Inside our turbopump a fixed column carries the motor and magnetic bearings, and the bell-shaped rotor spins round it at 48,000 rpm. Design the column, 200 a year.

Datum: pump axis, z = 0 on the base's deck.
- **Base:** a 60 mm pilot bore, 3.5 mm deep, and four M4 threads on a radius of 34.5 mm, at 45° to the x axis. The exhaust opening starts 39 mm from the axis.
- **Rotor:** 64 mm inside, from z = 16 up to its ceiling at z = 87 mm.
- **Stators:** 47.9 mm across, put in from below, up to z = 75.5 mm. Their leads run down on the -x side to a 13 mm hole in the deck at x = -28 mm.
- **Catch bearing:** 21 x 12 x 5 mm, from z = 76 to 81 mm. It centres the 11.7 mm shaft within 0.15 mm and stops it if it rises.

A rotor that jams on the column brings 1,000 N m. Nothing may leave the pump. The inside is vacuum, and the base can reach 75 °C.

The column must hold stators and catch bearing on one axis, so it is turned in one piece from 6061-T6. A spigot centres it in the base with 0.015 mm of play on the radius.

The body is 61 mm across, 1.5 mm clear of the rotor, with a 48 mm bore. An 8 mm groove drilled along the bore takes the leads, since the stators leave no room for them. The foot has a radius of 38.8 mm and just misses the exhaust opening.

The bearing is pressed into the 8 mm roof from below, 0.022 mm tight. A 3 mm lip above it takes the push of a rising rotor.

The jam is not fully met. At the groove the wall is 1.5 mm thick, and 1,000 N m gives 10⁶ / (2 × π × 27.25² × 1.5) = 143 MPa there, which 6061-T6 just bears. But each M4 screw would take 1,000 / (4 × 0.0345) = 7.2 kN and shear. The pump's casing must then contain the parts, which is to be tested.

CAD program (build123d, mm):

```python
"""Motor column."""

from functools import cache
from math import cos, radians, sin, tan
from build123d import *

Z = Vector(0, 0, 1)
COLUMN_BORE_R = 24
COLUMN_H = 84
COLUMN_SCREW_R = 34.5
TOUCHDOWN = (21, 12, 5)
COLUMN_ROOF = 76
COLUMN_PILOT = (60, 3)
PILOT_PLAY = 0.015
TOUCHDOWN_PRESS = 0.022  # on the diameter; the aluminium seat still grips when the pump is hot
LEAD_GROOVE_R = 25
LEAD_GROOVE_D = 8
LEAD_GROOVE_L = 73
CLEARANCE = {3: 3.4, 4: 4.5, 5: 5.5, 6: 6.6, 8: 9, 10: 11}
CAP_HEAD = {3: (5.5, 2.5), 4: (7, 3), 5: (8.5, 4), 6: (10, 5), 10: (16, 8)}  # across, key


def aim(at, way, x=None):
    """The place at a point whose z runs along way."""
    return Plane(at, x_dir=x, z_dir=way).location


def polar(r, angle, z=0):
    return Vector(r * cos(radians(angle)), r * sin(radians(angle)), z)


def circle_of(r, count, z=0, start=0):
    return [polar(r, start + 360 * k / count, z) for k in range(count)]


def rod(d, places, way, length, mode=Mode.ADD):
    with Locations(*[aim(at, way) for at in places]):
        Cylinder(d / 2, length, align=(Align.CENTER, Align.CENTER, Align.MIN), mode=mode)


def drill(d, places, way, depth):
    rod(d, places, way, depth, Mode.SUBTRACT)


def drill_point(d, at, way, angle=118):
    with Locations(aim(at, way)):
        turned([(0, 0), (d / 2, 0), (0, d / 2 / tan(radians(angle / 2)))], Mode.SUBTRACT)


def clear(thread, places, way, depth, sunk=0):
    """Clearance holes, counterbored for a cap screw if sunk."""
    drill(CLEARANCE[thread], places, way, depth)
    if sunk:
        drill(CAP_HEAD[thread][0] + 1, places, way, sunk)


def turned(profile, mode=Mode.ADD, start=0, arc=360):
    """A profile of (r, z) revolved about z."""
    with BuildSketch(Plane.XZ.rotated((0, 0, start))) as section:
        Polygon(*profile, align=None)
    add(revolve(section.sketch, Axis.Z, arc, mode=Mode.PRIVATE), mode=mode)


TOUCHDOWN_SEAT_R = (TOUCHDOWN[0] - TOUCHDOWN_PRESS) / 2


@cache
def make_motor_column():
    """Its spigot centres it in the base, and the lip at its top backs the catch bearing."""
    spigot, low, lip = COLUMN_PILOT[0] / 2 - PILOT_PLAY, -COLUMN_PILOT[1], COLUMN_ROOF + TOUCHDOWN[2]
    with BuildPart() as column:
        turned([(COLUMN_BORE_R, low), (spigot, low), (spigot, 0), (38.8, 0), (38.8, 6), (30.5, 6), (30.5, COLUMN_H), (9, COLUMN_H), (9, lip), (TOUCHDOWN_SEAT_R, lip),
                (TOUCHDOWN_SEAT_R, COLUMN_ROOF), (COLUMN_BORE_R, COLUMN_ROOF)])
        clear(4, circle_of(COLUMN_SCREW_R, 4, 0, 45), Z, 6)
        drill(LEAD_GROOVE_D, [(-LEAD_GROOVE_R, 0, low)], Z, LEAD_GROOVE_L - low)  # way for the leads
        drill_point(LEAD_GROOVE_D, (-LEAD_GROOVE_R, 0, LEAD_GROOVE_L), Z)
    return column.part


result = make_motor_column()
```
